Two identical rods tie together the beech end blocks of a small children's abacus, whose inner faces are 262 mm apart. Each rod end goes into a blind socket, square to the face, 8 mm across and 11 mm deep with a flat bottom, a 0.3 mm lead-in and a shallow flute along its wall; a press stop sets the distance between the blocks, so the rod must never touch bottom. The joint has to hold for good against a 90 N pull along the rod, and a child may also pull with 90 N across its middle; use is indoors, with damp wiping, and 10,000 rods are needed a year.

A plain beech rod, glued at both ends, does this with no fittings. It is bought sanded to 7.9 mm, which leaves 0.1 mm in the socket for the glue film.

At 282 mm long it enters each block by 10 mm and stops 1 mm short of the bottom. That space takes surplus glue and makes a sawn length accurate enough. Drum sanding smooths the rod and rounds its ends by about 0.5 mm, so they enter easily. It stays bare, because drum coating would also cover the ends, where glue needs clean wood; damp wiping may roughen it a little.

The pull along the rod puts about 0.45 MPa on one joint, which is low. The sideways pull is harder: 61 MPa in the rod if the sockets hold its ends rigid, and 122 MPa, near the strength of beech, if they don't hold them at all. The truth lies between, so this load has to be tested.

The model, in FreeCAD:

```python
"""Dowel."""

import FreeCAD as App
import Part
from FreeCAD import Vector

LENGTH = 290
BLOCK_T = 14
HOLE_DEPTH = 11  # blind holes with flat bottoms
SOCKET_D = 8
GLUE_PLAY = 0.1
GLUE_POCKET = 1  # under each dowel end
DOWEL_END_R = 0.5  # worn on by drum sanding
SPAN = LENGTH - 2 * BLOCK_T
DOWEL_D = SOCKET_D - GLUE_PLAY
DOWEL_L = SPAN + 2 * (HOLE_DEPTH - GLUE_POCKET)

half = Part.makeCylinder(DOWEL_D / 2, DOWEL_L / 2)
end_edges = [e for e in half.Edges if e.BoundBox.ZMin > DOWEL_L / 4]
half = half.makeFillet(DOWEL_END_R, end_edges)

result = half.fuse(half.mirror(Vector(0, 0, 0), Vector(0, 0, 1)))
Part.show(result)
```
